This part hangs from an upright actuator rod and raises a trailing suction nozzle by a round cross bar of 20 mm. Take the bar's centre, with the nozzle on a level floor, as the datum. The rod's axis passes through it, and the rod ends in a flat 3 mm off that axis, from 44 to 74 mm up, with M6 threads at 52 and 66 mm. The rod moves from 4 mm below this position to 16 mm above it. With the rod fully down, the bar must still be free to rise 16 mm by itself. A tray's underside lies 94 mm up. Lifting takes about 125 N, but a jammed nozzle lets the actuator pull 600 N. Dusty and dry; 20 needed yearly.

The bar has to be lifted yet never held down, so a C-shaped hook with a tall mouth does it without any joint. I cut it from 6 mm stainless plate by laser and tumble the edges. On the rod's flat, 6 mm puts the plate's middle on the rod's axis, so the pull does not bend the rod above its flat.

The mouth is 48 mm high. Above the 20 mm bar that leaves 28 mm: 16 for the nozzle's own rise, 4 for the rod's lower end of travel, and 8 spare. It is open at one side, so the hook slips onto the bar sideways once the nozzle is in place, and the toe reaches 4 mm past the bar.

The spine is 16 mm wide, with its middle 23 mm from the load. At 600 N it sees 600 × 23 / 256 = 54 MPa in bending and 6 MPa in tension, far below yield. The hook's top is 74 mm up, so it stays 4 mm under the tray when raised.

The part in FreeCAD (millimetres):

```python
"""Lift hook. It picks the lift bar up from below, and leaves the nozzle free to ride upward.

Drawn lying flat, with y as the height above the floor: the bar's centre, the brief's datum, is at (0, 105)."""

import FreeCAD as App
import Part
from FreeCAD import Vector

CLEAR = {3: 3.4, 4: 4.5, 5: 5.5, 6: 6.6, 8: 9}  # ISO 273 clearance holes
LIFT_Z = 105
BAR_D = 20
ARM_T = 6
LIFT_STROKE, LIFT_FLOAT = 16, 4  # up, and down from where the hook meets the bar
HOOK_SCREW_Z = (157, 171)


def holes(points, d, depth=30):
    """Holes square to the XY plane, reaching depth to either side of it."""
    return [Part.makeCylinder(d / 2, 2 * depth, Vector(x, y, -depth)) for x, y in points]


def outline(corners):
    points = [Vector(x, y, 0) for x, y in corners]
    return Part.Face(Part.makePolygon(points + points[:1]))


toe, roof, top = LIFT_Z - BAR_D / 2, LIFT_Z + BAR_D / 2 + LIFT_STROKE + LIFT_FLOAT + 8, HOOK_SCREW_Z[1] + 8
hook = outline([(-31, toe - 16), (14, toe - 16), (14, toe), (-15, toe), (-15, roof), (10, roof), (10, top), (-10, top), (-10, roof + 22), (-31, roof + 8)]).extrude(Vector(0, 0, ARM_T))
hook = hook.makeFillet(3, [e for e in hook.Edges if e.BoundBox.ZLength > ARM_T / 2])
hook = hook.cut(holes([(0, z) for z in HOOK_SCREW_Z], CLEAR[6]))

result = hook
Part.show(result)
```
